This part caps the lifting arm of a panel lifter. It ties the arm's top together, carries the crane's lug and shelters the control cabinet.

Measure from the rear faces of the two uprights and the centre plane. The uprights are 70 deep and lie between 72 and 122 on each side; a tube of the same depth joins them at the top. The lug, 25 thick, stands in the centre plane from -4 to 86 and carries 5.4 kN, mostly over that tube. The cabinet is 370 wide and ends at 275, with its roof 35 lower. In front of it a guard hoop of 14 mm rod comes up at 310, 196 on each side, and someone may lean on it with 0.5 kN.

Over a level load the arm leans 8 degrees to the rear. Rain and knocks are normal. We make 40 a year.

The lug stands over the joining tube, so its pull passes almost straight through the plate and 5 mm is enough there. The guard is what bends it. With 0.5 kN about 240 mm in front of the uprights, the 244 mm of its width that uprights and tube hold, 5 thick, reach about 120 MPa, a third of the yield strength of S355.

One flat laser-cut plate in S355 does all three jobs, and welds to uprights, tube, lug and guard. It runs from 10 mm behind the uprights to 323 mm, past the cabinet's front, so a swinging shackle and most of the rain meet the plate before the cabinet. As the arm leans to the rear, rain that falls plumb still reaches the door from about 340 mm below the plate, and the door's own seal must keep it out.

At the back it is 128 mm wide on each side, 6 mm beyond the uprights. It then widens at 45 degrees to 208 mm, 5 mm outside the guard's rods. Those margins leave a ledge for the fillet welds. The corners have a 5 mm radius, since people work beside them.

The model, in build123d:

```python
"""Top plate. The uprights' rear faces lie at x = 145, the centre plane at y = 0 and the plate's underside at z = 0.

LUG_Y and LUG_T belong to lugs at the arm's foot, not to the crane's lug.
"""

from build123d import *

LUG_Y = 60
LUG_T = 12
TANK_U = 180
TANK_DEPTH = 70
TANK_W = 50
TANK_FRONT = TANK_U + TANK_DEPTH / 2
TANK_INNER = LUG_Y + LUG_T
TANK_OUTER = TANK_INNER + TANK_W
TOP_T, TOP_BACK, TOP_FRONT, TOP_HALF = 5, 135, 468, 208


def rounded(points, radius, mode=Mode.ADD):
    """A polygon with round corners."""
    with BuildSketch() as outline:
        Polygon(*points, align=None)
        fillet(outline.vertices(), radius)
    face = outline.sketch.face()
    add(face if face.normal_at().Z > 0 else -face, mode=mode)


half = [(TOP_BACK, TANK_OUTER + 6), (TANK_FRONT, TOP_HALF), (TOP_FRONT, TOP_HALF)]
with BuildPart() as plate:
    with BuildSketch():
        rounded(half + [(u, -y) for u, y in reversed(half)], 5)
    extrude(amount=TOP_T)

result = plate.part
```
